A brass-coloured cup, open at the bottom, hides the lamp holder and wiring of a desk lamp's head and joins them to the arm. Take the cup's outer top face and axis as datum. The holder's 8 mm threaded neck comes up through the top, with a nut on it; a strap 1.2 mm thick lies beneath the top, and the holder's collar, 47.5 mm across, must be centred by the cup's mouth. The shade's top face lies 40.85 mm down, and its rounded shoulder, 50 mm across, should rest in the mouth. At the side, 21.5 mm down, a 10 mm nipple clamps the cup against a stub hollowed to a 25 mm radius; lifting the lamp by its shade can put up to 4.7 N m on this joint, shared with the strap behind it. Dry rooms; 40,000 a year.

A round cup fits both the collar and the hollowed stub, so the outside is 50 mm across to match the stub's 25 mm radius. With a 1 mm wall the inside is 48 mm, which centres the collar with 0.25 mm all round.

The height of 41 mm puts the rim 0.15 mm past the shade's top face, so the shade's shoulder sits just inside the mouth and closes the gap.

DC01 steel draws well to this depth. Two draws make the cup, with a 2.5 mm radius round the top. The 8.3 mm hole for the neck and the 10.3 mm side hole are pierced after drawing, so they stay round and in place.

The stub's saddle spreads the side load outside and the strap backs the wall inside, but a 1 mm wall under 4.7 N m still needs a pull test. Brass plate and lacquer give the colour.

The model, in FreeCAD:

```python
"""Socket cup."""

import FreeCAD as App
import Part
from FreeCAD import Vector

THREAD = 10
PLAY = 0.3
CUP_D, CUP_H, CUP_EDGE, CUP_SIDE_HOLE = 50, 41, 2.5, 21.5
CUP_T = 1
SWITCH_NECK = 8

SWITCH_HOLE = SWITCH_NECK + PLAY
NIPPLE_HOLE = THREAD + PLAY


def rounded_cylinder(radius, height, edge_radius):
    """Cylinder standing on the cup's open end, with its top edge rounded."""
    body = Part.makeCylinder(radius, height, Vector(0, 0, -CUP_H))
    top = [e for e in body.Edges if abs(e.CenterOfMass.z - (height - CUP_H)) < 1e-3]
    return body.makeFillet(edge_radius, top)


outside = rounded_cylinder(CUP_D / 2, CUP_H, CUP_EDGE)
inside = rounded_cylinder(CUP_D / 2 - CUP_T, CUP_H - CUP_T, CUP_EDGE - CUP_T)
switch_hole = Part.makeCylinder(SWITCH_HOLE / 2, CUP_H, Vector(0, 0, -CUP_H / 2))
cup = outside.cut(inside).cut(switch_hole)

side_hole = Part.makeCylinder(
    NIPPLE_HOLE / 2, CUP_D, Vector(0, 0, -CUP_SIDE_HOLE), Vector(1, 0, 0)
)

result = cup.cut(side_hole)
Part.show(result)
```
